- Closes the rear of a robot gearbox's carrier. Datum: the face that meets three posts; distances run rearward.
- The posts have six M14 threads on a 132 mm circle, 16 degrees each side of each post's middle, and take three 12 x 40 mm taper pins (1:50) on a 108 mm circle, half their length in the posts.
- Screws are 35 mm long, with heads 21 mm across and 14 mm high. They need at least 20 mm of thread, and nothing may stand behind the rear face.
- Main bearing inner ring: 180 mm bore, its rear face at 17 mm, pressed rearward.
- Three 50 mm bearing cups, 52.5 mm from the centre, midway between posts, from 4.25 to 19.25 mm; then a 1 mm shim and a 2 mm circlip.
- A 42 mm shank passes through the centre.
- Emergency torque through the joint 3,920 N m; tilt 3,920 N m; thrust 14.7 kN.
- Yearly need: 5,000.

Everything here competes for depth: screw heads, bearing cups and the main bearing's shoulder. The flange is 27 mm thick, in sand cast ductile iron, with three hollows 10 mm deep and 3 degrees of draft between the crank bores.

Spot faces 15 mm from the rear put the screw heads 1 mm inside it. They leave 12 mm of iron under each head and 23 mm of thread in the post. The taper holes are finished through flange and posts together, so the two stay a pair.

Spokes 65 mm wide stand around the 50 mm crank bores. Toward the 46 mm centre bore the wall falls to 3.0 mm at the circlip groove.

A collar 196 mm across and 8 mm thick takes the main bearing's thrust. The tilt bends it, so its root is rounded to 1.5 mm instead of having a square run-out. The estimated stress there is 200 MPa, still to be tested. The main seat, at 180.03 mm, is ground in the joined pair.

The part in FreeCAD (millimetres):

```python
"""Support flange. z = 0 is its rear face and z rises toward the posts; the brief's datum, the face that meets them, is at z = 27.
The discs named below are the gearbox's two cycloid discs, which lie in front of that face, around the posts."""

import math
import FreeCAD as App
import Part
from FreeCAD import Vector

MESH_Z = 44  # between the two discs
LAND_W = 32  # pin land between the main bearings
LAND_Z0 = MESH_Z - LAND_W / 2
EDGE = 0.5  # chamfer of edges and holes
LEAD = 1  # lead-in of seats and pilots
RELIEF_H = 0.5
MODULE = 2.5
GEAR_TEETH, PINION_TEETH = 30, 12
CRANKS = 3
CRANK_R = MODULE * (GEAR_TEETH + PINION_TEETH) / 2
CRANK_START = 90
POST_START = CRANK_START - 180 / CRANKS
MAIN_BORE = 180
MAIN_W = 18
MAIN_FIT = 0.03
TAPER_D = 50
TAPER_W = 19.25
CUP_FIT = 0.02
RING_T, RING_GROOVE_D, RING_GROOVE_W = 2, 53, 2.15  # DIN 472 for a 50 mm bore
WASHER_T = 1
SHIM_T = 1
CONE_AT = LAND_W / 2 + WASHER_T  # from the middle of the discs to each cone
RING_AT = CONE_AT + TAPER_W + SHIM_T  # and to each bore circlip
RING_GROOVE_AT = RING_AT + RING_T - RING_GROOVE_W
ROOT_R = 0.8
CENTRE_D = 46
POST_Z = LAND_Z0 - 1
DRILL_POINT = 140
BACK_D, BACK_H = 184, 2
COLLAR_D, COLLAR_Z = 196, LAND_Z0 - MAIN_W  # takes the lower main bearing's thrust
COLLAR_RELIEF_W, COLLAR_ROOT_R = 4, 1.5  # a rounded run-out, against fatigue
HOLLOW_SPOKE, HOLLOW_D, HOLLOW_CORNER, HOLLOW_DEPTH = 65, 160, 12, 10  # cast hollows that sink the screw heads
HOLLOW_DRAFT, HOLLOW_FILLET = 3, 3
SCREW_CIRCLE = 132
SCREW_ANGLES = (-16, 16)
SCREW_HOLE, SEAT_D, SEAT_Z = 15, 23, 15
DOWEL_D, DOWEL_L, DOWEL_TAPER, DOWEL_CIRCLE = 12, 40, 1 / 50, 108  # ISO 8736
DOWEL_TIP, DOWEL_FIT = POST_Z + DOWEL_L / 2, 0.02  # driven 1 mm past first contact
DOWEL_CORE, DOWEL_END, DOWEL_DRILLED = DOWEL_D - 0.2, DOWEL_TIP + 5, DOWEL_TIP + 8  # a pin at its least size seats 3.5 deeper, and as tight


def polar(radius, angle):
    return Vector(radius * math.cos(math.radians(angle)), radius * math.sin(math.radians(angle)), 0)


def on_lands(circle, angles=(0,)):
    """Places on a circle, at the same angles about the middle of each post."""
    return [polar(circle / 2, POST_START + 360 / CRANKS * k + a) for k in range(CRANKS) for a in angles]


CRANK_AT = [polar(CRANK_R, CRANK_START + 360 / CRANKS * k) for k in range(CRANKS)]
SCREW_AT = on_lands(SCREW_CIRCLE, SCREW_ANGLES)
DOWEL_AT = on_lands(DOWEL_CIRCLE)


def half_section(points, rounds=()):
    """A face to revolve about z, from (radius, z) corners; a third number chamfers that corner, and rounds lists (radius, z, fillet) for square corners."""
    fillets = {(r, z): size for r, z, size in rounds}
    corners = [Vector(p[0], 0, p[1]) for p in points]
    runs = []  # the points along each corner: one if sharp, two if chamfered, three if rounded
    for i, p in enumerate(points):
        corner = corners[i]
        size = fillets.get(p[:2], p[2] if len(p) == 3 else 0)
        if not size:
            runs.append([corner])
            continue
        before = corner + (corners[i - 1] - corner).normalize() * size
        after = corner + (corners[(i + 1) % len(corners)] - corner).normalize() * size
        if p[:2] in fillets:
            centre = before + after - corner
            runs.append([before, centre + (corner - centre).normalize() * size, after])
        else:
            runs.append([before, after])
    edges = []
    for i, run in enumerate(runs):
        edges.append(Part.makeLine(runs[i - 1][-1], run[0]))
        if len(run) == 3:
            edges.append(Part.Arc(*run).toShape())
        elif len(run) == 2:
            edges.append(Part.makeLine(*run))
    return Part.Face(Part.Wire(edges))


def turned(points, rounds=()):
    return half_section(points, rounds).revolve(Vector(0, 0, 0), Vector(0, 0, 1), 360)


def cut_round(part, places, points):
    """Takes a turned shape, given as (radius, z) from the axis back to the axis, out of the part at each place."""
    tool = turned(points)
    return part.cut([tool.translated(place) for place in places])


def dowel_bore(z):
    """The radius of a taper pin's hole at that height."""
    return (DOWEL_D - DOWEL_FIT + (DOWEL_TIP - z) * DOWEL_TAPER) / 2


def dowel_hole():
    """The half section of a taper pin's hole, from a hollow's floor through the support flange into a post."""
    mouth, point = dowel_bore(HOLLOW_DEPTH), DOWEL_CORE / 2 / math.tan(math.radians(DRILL_POINT / 2))
    return [(0, HOLLOW_DEPTH), (mouth + EDGE, HOLLOW_DEPTH), (mouth, HOLLOW_DEPTH + EDGE), (dowel_bore(DOWEL_END), DOWEL_END),
            (DOWEL_CORE / 2, DOWEL_END), (DOWEL_CORE / 2, DOWEL_DRILLED), (0, DOWEL_DRILLED + point)]


def sector(spoke, d, corner):
    """What lies between two neighbouring spokes and inside a circle, about +x, with round corners."""
    up = Vector(0, 0, 1)
    reach = spoke / 2 + corner  # from a spoke's middle to the centres of the corners
    apex = reach / math.sin(math.pi / CRANKS)
    spread = 180 / CRANKS - math.degrees(math.asin(reach / (d / 2 - corner)))
    side = 90 + 180 / CRANKS  # square to the spoke
    rim = Part.makeCircle(d / 2, Vector(0, 0, 0), up, -spread, spread)
    left = Part.makeCircle(corner, polar(d / 2 - corner, spread), up, spread, side)
    inner = Part.makeCircle(corner, Vector(apex, 0, 0), up, side, 360 - side)
    right = Part.makeCircle(corner, polar(d / 2 - corner, -spread), up, 360 - side, 360 - spread)
    return Part.Wire([
        rim,
        left,
        Part.makeLine(left.Vertexes[-1].Point, inner.Vertexes[0].Point),
        inner,
        Part.makeLine(inner.Vertexes[-1].Point, right.Vertexes[0].Point),
        right,
    ])


def crank_bore(inner_z, outer_z):
    """The half section of a cup's seat, with its circlip groove, from the face at the discs to the outer face."""
    way, r = math.copysign(1, outer_z - inner_z), (TAPER_D - CUP_FIT) / 2
    near, far = (MESH_Z + way * (RING_GROOVE_AT + w) for w in (0, RING_GROOVE_W))
    return [(0, inner_z), (r + EDGE, inner_z), (r, inner_z + way * EDGE), (r, near), (RING_GROOVE_D / 2, near), (RING_GROOVE_D / 2, far), (r, far),
            (r, outer_z - way * EDGE), (r + EDGE, outer_z), (0, outer_z)]


def hollow():
    """One cast hollow of the support flange, about +x."""
    lean = HOLLOW_DEPTH * math.tan(math.radians(HOLLOW_DRAFT))
    mouth = sector(HOLLOW_SPOKE, HOLLOW_D, HOLLOW_CORNER)
    floor = sector(HOLLOW_SPOKE + 2 * lean, HOLLOW_D - 2 * lean, HOLLOW_CORNER - lean).translated(Vector(0, 0, HOLLOW_DEPTH))
    tool = Part.makeLoft([mouth, floor], True, True)
    return tool.makeFillet(HOLLOW_FILLET, [e for e in tool.Edges if e.BoundBox.ZMin > HOLLOW_DEPTH - 0.1])


seat = (MAIN_BORE + MAIN_FIT) / 2
root, sunk = seat - RELIEF_H, hollow()
flange = turned([
    (CENTRE_D / 2, 0, LEAD), (BACK_D / 2, 0, EDGE), (BACK_D / 2, BACK_H), (COLLAR_D / 2, BACK_H, EDGE), (COLLAR_D / 2, COLLAR_Z, EDGE),
    (root, COLLAR_Z), (root, COLLAR_Z + COLLAR_RELIEF_W - COLLAR_ROOT_R), (seat, COLLAR_Z + COLLAR_RELIEF_W), (seat, POST_Z, LEAD), (CENTRE_D / 2, POST_Z, LEAD),
], rounds=[(BACK_D / 2, BACK_H, ROOT_R), (root, COLLAR_Z, COLLAR_ROOT_R)])
flange = flange.cut([sunk.rotated(Vector(0, 0, 0), Vector(0, 0, 1), POST_START + 360 / CRANKS * k) for k in range(CRANKS)])
flange = cut_round(flange, CRANK_AT, crank_bore(POST_Z, 0))
# spot-faced screw holes, and the taper pins' holes
flange = cut_round(flange, SCREW_AT, [(0, 0), (SEAT_D / 2, 0), (SEAT_D / 2, SEAT_Z), (SCREW_HOLE / 2 + EDGE, SEAT_Z), (SCREW_HOLE / 2, SEAT_Z + EDGE), (SCREW_HOLE / 2, POST_Z), (0, POST_Z)])
flange = cut_round(flange, DOWEL_AT, dowel_hole())

result = flange.removeSplitter()
Part.show(result)
```
